Lashing eyes at the tail of a cart's deck are M8 bolts that pass crosswise through a 25 × 25 × 2 mm steel tube and are tightened by a nut on the far wall, with up to 15 kN. The thin walls would cave in. Between the eye and the tube lies the deck's skirt, a 3 mm steel plate that is put flat against the tube. Something is needed inside the tube to take the clamping force, and it goes in before the skirt; the holes in the tube's walls may be opened to suit it. Each cart has two eyes, so the need is 1,200 a year. The place is wet and can't be reached once the deck is finished.

A plain sleeve that runs right through the tube turns the clamping force into compression from end to end, and the walls carry none of it. Its length is therefore the tube's full 25 mm, flush with both faces.

The bore is 9 mm, clearance for M8. The outside is 14 mm: the ring of 2.5 mm has 90 mm² of section, so 15 kN presses it with 167 MPa, well under the 355 MPa of S355.

I saw it from drawn tube, so nothing but the two ends is cut. It is put through the opened holes and welded at the faces, and the beads are ground flush before the skirt goes on, since nut and skirt must seat on the sleeve's ends. It then can't drop or turn inside the closed tube when an eye is changed, and the weld shuts the hole against water.

CAD program (CadQuery, mm):

```python
"""Deck eye sleeve."""

import cadquery as cq

square_25 = (25, 25, 2)
eye_sleeve_d = 14
CLEAR = {3: 3.4, 4: 4.5, 5: 5.5, 6: 6.6, 8: 9, 10: 10.5}  # clearance holes; tapped holes are drawn at the thread's size


def eye_sleeve(length):  # keeps a lashing eye's nut from crushing the tube
    return (
        cq.Workplane("XY")
        .circle(eye_sleeve_d / 2)
        .circle(CLEAR[8] / 2)
        .extrude(length / 2, both=True)
    )


def make_deck_eye_sleeve():
    return eye_sleeve(square_25[0])


result = make_deck_eye_sleeve()
```
